One shaft swings a welding torch from side to side through 18 degrees each way. Peak torque is 7 N m, and the 3 kg torch hangs at 132 mm along the shaft.

All positions run from the worm's plane, positive toward the torch:

- Ball bearings, 12 mm bore and 6 mm wide, inner ring 15.8 mm across, at −17 to −11 and 7 to 13. A 1 mm shim fills −11 to −10.
- Bronze worm wheel from −10 to 4, 12 mm bore, 4 mm key. It must sit without play.
- Lip seal for 12 mm, from 15 to 18.
- Torch hub from 35 to 57, 12 mm bore, 4 mm key, pinched on.
- Angle sensor from −22 to −28, with a 6 mm D bore whose flat is 2 mm from the axis, on the same side as the hub's key.

A cover closes the sensor end at −32. There is grease inside and spatter outside. 300 a year.

The sizes step down from one collar, so everything slides on from its own end. The collar is 15.5 mm across, from 4 to 7 mm, and locates wheel and bearing on its two faces. It stays below the bearing's inner ring.

The wheel's seat is 12.03 mm for a press fit. The bearing seats are 12.008 mm, so the wheel passes over the first one with a light push and tightens only on its own seat. The hub's end is 11.98 mm, to slide. The sensor end is 5.98 mm with a milled flat, and stops at −29.

Stainless 303 turns well and does not rust at the seal. At a keyseat 9.5 mm of the diameter remains; taken as a round of that size, 7 N m gives 42 MPa in shear. The torch bends the shaft at the outer bearing by 29.4 N × 122 mm = 3.6 N m, which is 21 MPa. The keys are 12 mm long at the wheel and 16 mm at the hub.

CAD program (FreeCAD, mm):

```python
"""Weave shaft."""

import FreeCAD as App
import Part
from FreeCAD import Vector

press = 0.02
lead_in = 0.4
snug = 0.008  # a bearing's seat on a shaft, m5
key_w = 4
key_seat = 3.5
weaver_w = 36
wheel_w = 8
wheel_hub = -10
wheel_seat = 12.03
weave_bearing_x = (-17, 7)
side_t = 4
hub_x = 35
hub_w = 22


def block(x, y, z):
    return Part.makeBox(x[1] - x[0], y[1] - y[0], z[1] - z[0], Vector(x[0], y[0], z[0]))


def shaft(steps, edge=lead_in):
    """A shaft of (diameter, from, to) steps, chamfered at both ends."""
    rods = [Part.makeCylinder(d / 2, z1 - z0, Vector(0, 0, z0)) for d, z0, z1 in steps]
    body = rods[0].multiFuse(rods[1:]).removeSplitter().Solids[0]
    ends = (steps[0][1], steps[-1][2])
    rims = [e for e in body.Edges if any(abs(e.CenterOfMass.z - z) < 1e-4 for z in ends)]
    return body.makeChamfer(edge, rims)


def keyseat(z0, z1):
    r = key_w / 2
    low, high = z0 + r, z1 - r
    a = Vector(key_seat, -r, low)
    b = Vector(key_seat, r, low)
    c = Vector(key_seat, r, high)
    d = Vector(key_seat, -r, high)
    seat = Part.Wire([
        Part.Arc(a, Vector(key_seat, 0, z0), b).toShape(),
        Part.LineSegment(b, c).toShape(),
        Part.Arc(c, Vector(key_seat, 0, z1), d).toShape(),
        Part.LineSegment(d, a).toShape(),
    ])
    return Part.Face(seat).extrude(Vector(key_w, 0, 0))


side_x = -weaver_w / 2 - side_t
sensor_end, sensor_flat, weave_keys = side_x - 7, 2, ((wheel_hub + 1, wheel_w / 2 - 1), (hub_x + 3, hub_x + hub_w - 3))

axle = shaft([
    (6 - press, sensor_end, weave_bearing_x[0]),
    (12 + snug, weave_bearing_x[0], wheel_hub),
    (wheel_seat, wheel_hub, wheel_w / 2),
    (15.5, wheel_w / 2, weave_bearing_x[1]),
    (12 + snug, weave_bearing_x[1], weaver_w / 2 + 1),
    (12 - press, weaver_w / 2 + 1, hub_x + hub_w),
])
for ends in weave_keys:
    axle = axle.cut(keyseat(*ends))
axle = axle.cut(block((sensor_flat, 3), (-3, 3), (sensor_end, side_x + 1)))  # drives the angle sensor

result = axle
Part.show(result)
```
